The steering servo's output turns 90 degrees either way and takes 247 N mm at stall. z = 0 is its wheel's underside.

- Drive: glass-filled nylon pinion, 9 teeth, module 0.45, 25 degrees, ratio 22:9, centre 7.2 mm off at -x, z -0.2 to 3.95. Its own wheel, 10.6 mm across, passes at z -2.4 to -0.2.
- Bearings, both ABS: 3.44 mm bore, z -4.85 (floor) to -2.65; 6.10 mm bore, z 5.15 to 6.4.
- Horn, 15 mm long: 48 serrations, 6 mm across, 0.15 deep, up to z 10.55; 2.3 mm tapping screw.
- Sensor shaft from below: 1.6 mm, flats 1.1 apart, z -2.35 to 0.65; no turning play, no side load.
- Stops, z 4.0 to 5.15: faces 1.5 mm behind the axis, beyond y ±2.95.
- Side walls: 11.2 mm across.

Greased, dusty, damp. Yearly need 300,000.

Wheel, stop, journals and spline in one moulding leave no joint to slip. Acetal suits it: it slides well on ABS and hardly swells. The glass in the nylon pinion wears it, though, so the teeth must be kept greased.

The wheel has 22 teeth, is 10.94 mm across and 3.9 mm wide, and is cored from below to even out the thickness. Only the half facing the pinion works, so on the far side a lug fills out three teeth. It is 3 mm wide and reaches 5.25 mm, so its flanks meet the stops at exactly 90 degrees. They touch over 2.3 x 1.0 mm: 247/4.1/2.3 = 26 MPa.

The hub is 3.4 mm, which clears the neighbouring wheel, and its end rests on the lower bearing's floor when the horn is pushed on. The upper journal is 6.05 mm. Running in both bearings, the gear keeps side load off the sensor.

In the socket, two small ribs on each flat squeeze the sensor's shaft by 0.02 mm a side and take up the turning play. The horn screw gets a 1.9 mm pilot, 7.5 mm deep.

The part in CadQuery (millimetres):

```python
"""Output gear."""

from math import acos, cos, degrees, pi, radians, sin, tan
import cadquery as cq

SKIN = 1.0
DRAFT = 0.6
EDGE = 0.2
Z_DECK = 31.0
LEAD_IN = 0.3
RING_HEIGHT = 0.25
Z_HIGH_CEILING = Z_DECK - SKIN
MESHES = ((0.2, 10, 46), (0.25, 10, 42), (0.35, 8, 29), (0.45, 9, 22))
X_OUTPUT, X_MIDDLE, X_MOTOR, X_OUTER = 7.0, -0.2, -5.8, -6.7
CENTRES = (X_MIDDLE - X_MOTOR, X_MIDDLE - X_OUTER, X_MIDDLE - X_OUTER, X_OUTPUT - X_MIDDLE)
FORMS = ((20, 0.2, 2.5, 9.44), (25, 0.3, 3.12, 10.84), (28, 0.55, 3.74, 10.6), (25, 0.27, 5.16, 10.94))
FEET = ((1.82, 8.76), (2.24, 9.96), (2.48, 9.36), (3.68, 9.32))  # diameters at which the flanks of pinion and wheel run into their full round roots
THINNING = ((0.015, 0.035), (0.015, 0.035), (0.01, 0.03), (0.01, 0.01))  # backlash off pinion and wheel, dry as moulded, with room for the nylon to swell
END_PLAY, HEAD_ROOM, TIP_ROOM = 0.05, 0.1, 0.2  # under each gear; over each stack; round the teeth
FREE_PLAY = 0.1
FINE_CRUSH = 0.02
Z_TOWER = 22.2
LOWER_JOURNAL = 2.2
Z_THIRD = 22.45
THIRD_WHEEL = 2.2
Z_TIP, SPLINE_D, SPLINE_TEETH, SPLINE_DEPTH, SPLINE_ROUND = 35.4, 6.0, 48, 0.15, 0.6  # a fine serration for the car's own horn
HORN_PILOT, HORN_DEPTH, HORN_MOUTH = 1.9, 7.5, 2.7  # for a 2.3 mm tapping screw
HUB_D, JOURNAL_D = 3.4, 6.05  # its lower and upper journals
Z_OUTPUT, OUTPUT_WHEEL = Z_THIRD + THIRD_WHEEL + TIP_ROOM, 3.9
HUB_LENGTH = Z_OUTPUT - (Z_TOWER - LOWER_JOURNAL + END_PLAY)
WEB_D, WEB_HUB_D, WEB_DEPTH = 6.8, 4.4, 1.8  # the wheel is cored from below
LUG_WIDTH = 3.0
LUG_REACH = 5.25
Z_KEY, KEY_PLAY, KEY_RIB_D, KEY_RIB_PITCH = 22.7, 0.04, 0.4, 0.75  # the sensor's socket begins above the lower journal
POT_SHAFT_D, POT_FLATS, POT_KEY, POT_CLEAR_D = 1.6, 1.1, 3.0, 1.8
SLOPE = tan(radians(DRAFT))


def polar(radius, angle):
    return radius * cos(radians(angle)), radius * sin(radians(angle))


def involute(angle):
    return tan(angle) - angle


def wheel_of(mesh):
    (module, pinion_count, count), (angle, pinion_shift, _, tip_d) = MESHES[mesh], FORMS[mesh]
    angle, both = radians(angle), pinion_count + count
    working = acos(module * both / 2 * cos(angle) / CENTRES[mesh])
    shifts = (involute(working) - involute(angle)) * both / (2 * tan(angle))
    return module, count, angle, shifts - pinion_shift, tip_d / 2, FEET[mesh][1] / 2, THINNING[mesh][1]


def spur(teeth):
    """Outline of an involute spur gear with round roots that are tangent to the flanks; a tooth points along +x."""
    module, count, angle, shift, tip, foot, thinning = teeth
    pitch = module * count / 2
    base = pitch * cos(angle)
    thickness = module * (pi / 2 + 2 * shift * tan(angle)) - thinning
    step, middle = 360 / count, (foot + tip) / 2

    def flank(radius, side, tooth):
        turn = degrees(thickness / (2 * pitch) + involute(angle) - involute(acos(min(base / radius, 1))))
        return polar(radius, tooth * step + side * turn)

    outline = cq.Workplane("XY").moveTo(*flank(foot, -1, 0))
    for tooth in range(count):
        outline = (
            outline.threePointArc(flank(middle, -1, tooth), flank(tip, -1, tooth))
            .threePointArc(polar(tip, tooth * step), flank(tip, 1, tooth))
            .threePointArc(flank(middle, 1, tooth), flank(foot, 1, tooth))
            .tangentArcPoint(flank(foot, -1, tooth + 1), relative=False)
        )
    return outline.close()


def serration():
    """Outline of the horn's spline, with round crests and roots."""
    step, middle = 360 / SPLINE_TEETH, (SPLINE_D - SPLINE_DEPTH) / 2
    outline = cq.Workplane("XY").moveTo(*polar(middle, -step / 4))
    for k in range(2 * SPLINE_TEETH):
        peak = middle + (-1) ** k * SPLINE_DEPTH / 2
        outline = outline.threePointArc(polar(peak, k * step / 2), polar(middle, (k + 0.5) * step / 2))
    return outline.close()


def flatted(diameter, flats):
    """A circle with two flats, which face +y and -y."""
    return cq.Sketch().circle(diameter / 2).rect(2 * diameter, flats, mode="i")


def socket(diameter, depth, flare=LEAD_IN / 2):
    """A hole along +z from z = 0, with a lead-in at its mouth."""
    return (
        cq.Workplane("XZ")
        .polyline([(0, 0), (diameter / 2 + flare, 0), (diameter / 2, LEAD_IN), (diameter / 2, depth), (0, depth)])
        .close()
        .revolve()
    )


# Wheel, stop lug, two journals and spline in one
lug, spline, tip = Z_HIGH_CEILING - HEAD_ROOM - END_PLAY - Z_OUTPUT, Z_DECK + RING_HEIGHT - Z_OUTPUT, Z_TIP - Z_OUTPUT
envelope = cq.Workplane("XY").circle(JOURNAL_D / 2).extrude(tip).faces(">Z").edges().fillet(SPLINE_ROUND)
gear = (
    serration().extrude(tip)
    .intersect(envelope)
    .union(cq.Workplane("XY").circle(JOURNAL_D / 2).extrude(spline))
    .union(spur(wheel_of(3)).extrude(OUTPUT_WHEEL))
)

# The lug fills out three teeth that never come into mesh
gear = gear.union(cq.Workplane("XY").box(LUG_REACH, LUG_WIDTH, lug, centered=(False, True, False)))
gear = gear.cut(cq.Workplane("YZ").workplane(offset=LUG_REACH).rect(4 * LUG_WIDTH, 4 * lug).extrude(LUG_WIDTH))

web = (
    cq.Workplane("XY")
    .circle(WEB_D / 2)
    .circle(WEB_HUB_D / 2)
    .extrude(WEB_DEPTH)
    .faces(">Z")
    .edges()
    .fillet(2 * EDGE)
)
gear = gear.cut(web)

# The hub's end runs in the lower bearing, so that no tooth force reaches the sensor
neck, key = Z_OUTPUT - Z_TOWER, Z_KEY - Z_OUTPUT
hub = (
    cq.Workplane("XZ")
    .polyline([
        (0, 0),
        (HUB_D / 2 + SLOPE * neck, 0),
        (HUB_D / 2, -neck),
        (HUB_D / 2, EDGE - HUB_LENGTH),
        (HUB_D / 2 - EDGE, -HUB_LENGTH),
        (0, -HUB_LENGTH),
    ])
    .close()
    .revolve()
)
inside = WEB_HUB_D / 2 - EDGE
gear = (
    gear.union(hub)
    .edges(cq.selectors.BoxSelector((-inside, -inside, -0.1), (inside, inside, 0.1), boundingbox=True))
    .fillet(LEAD_IN)
)

# Flatted socket for the potentiometer's shaft; two ribs near the edges of each flat take up all turning play
keyway = (
    flatted(POT_SHAFT_D + FREE_PLAY, POT_FLATS + KEY_PLAY)
    .rarray(KEY_RIB_PITCH, POT_FLATS - 2 * FINE_CRUSH + KEY_RIB_D, 2, 2)
    .circle(KEY_RIB_D / 2, mode="s")
    .reset()
)
gear = (
    gear.cut(cq.Workplane("XY", origin=(0, 0, key)).placeSketch(keyway).extrude(POT_KEY))
    .cut(socket(POT_CLEAR_D, HUB_LENGTH + key).translate((0, 0, -HUB_LENGTH)))
    .cut(cq.Workplane(obj=cq.Solid.makeCone(POT_CLEAR_D / 2, POT_FLATS / 2 - EDGE / 2, 2 * EDGE, cq.Vector(0, 0, key))))
)

# Pilot hole for the horn's screw
pilot = cq.Solid.makeCone(HORN_PILOT / 2 - SLOPE * HORN_DEPTH, HORN_PILOT / 2, HORN_DEPTH, cq.Vector(0, 0, tip - HORN_DEPTH))
mouth = cq.Solid.makeCone(HORN_PILOT / 2 - EDGE, HORN_MOUTH / 2, 2 * LEAD_IN, cq.Vector(0, 0, tip - 2 * LEAD_IN))
gear = gear.cut(cq.Workplane(obj=pilot)).cut(cq.Workplane(obj=mouth))

result = gear
```
